Our robot's battery box is open at the back, and we need the frame that its cover closes on. The box is welded stainless, 380 × 255 mm outside with 3.42 mm walls, and this part is welded to its rear edges. A drawer 370 mm wide slides out over the box floor, so the opening may not be smaller than the box's inside. The cover is a flat stainless plate, about 6 mm thick, which takes its outline and holes from your part. It comes off often, and we don't want a rubber seal to look after: the joint must keep out dust and drips by itself, greased. Inside pressure can reach 0.02 MPa. Welding will pull things out of true. 40 a year.

A joint without rubber needs a stiff, flat and wide face. I cut the frame from 9.53 mm stainless 304 plate and grind 0.3 mm off after welding, which leaves 9.23 mm. That levels a face that is up to 0.3 mm out of flat, and welding can pull a frame this long further. So it is clamped to a stiff plate while it is welded, and pressed straight to within 0.3 mm before it is ground. The opening is 373 × 248 mm, flush with the box's inside, so the drawer passes. Outside the frame is 432 × 307 mm, 26 mm proud of the box, which makes a sealing face 29 mm wide.

Sixteen M6 threads run round it, 81 mm apart on the long sides and 94 mm on the short ones. At 0.02 MPa the cover is pushed with about 1,850 N, or 116 N a screw; the close spacing is there to keep the joint shut between screws. The holes lie 13 mm outside the box wall, so they don't open into the box. The edges that hands meet are chamfered 0.4 mm.

The model, in CadQuery:

```python
"""Box flange."""

import cadquery as cq

BREAK = 0.4  # chamfer on the cut edges that a hand meets
WALL = 3.42
HEAVY = 9.53
BOX_W = 380
BOX_H = 255
BOX_RIM = 26
FACED = 0.3  # flange and cover are faced after welding and meet metal to metal, greased, which keeps out dust and drips
FLANGE_T = HEAVY - FACED
COVER_SCREWS = [((i / 5 - 0.5) * (BOX_W + BOX_RIM), (j / 3 - 0.5) * (BOX_H + BOX_RIM)) for i in range(6) for j in range(4) if i in (0, 5) or j in (0, 3)]


def rims(plate):
    """The outlines of a flat plate's lower and upper face."""
    return plate.faces("<Z or >Z").edges()


def box_plate():
    return cq.Sketch().rect(BOX_W + 2 * BOX_RIM, BOX_H + 2 * BOX_RIM).vertices().fillet(3).reset()


window = (
    cq.Workplane("XY")
    .rect(BOX_W - 2 * WALL, BOX_H - 2 * WALL)
    .extrude(FLANGE_T)
    .edges("|Z")
    .fillet(WALL)
)

flange = cq.Workplane("XY").placeSketch(box_plate()).extrude(FLANGE_T)
flange = rims(flange).chamfer(BREAK).cut(window)
flange = (
    flange.faces(">Z")
    .edges(cq.selectors.BoxSelector((-BOX_W / 2, -BOX_H / 2, 0), (BOX_W / 2, BOX_H / 2, HEAVY), boundingbox=True))
    .chamfer(BREAK)
)

result = (
    flange.copyWorkplane(cq.Workplane("XY", origin=(0, 0, FLANGE_T)))
    .pushPoints(COVER_SCREWS)
    .hole(6)
)
```
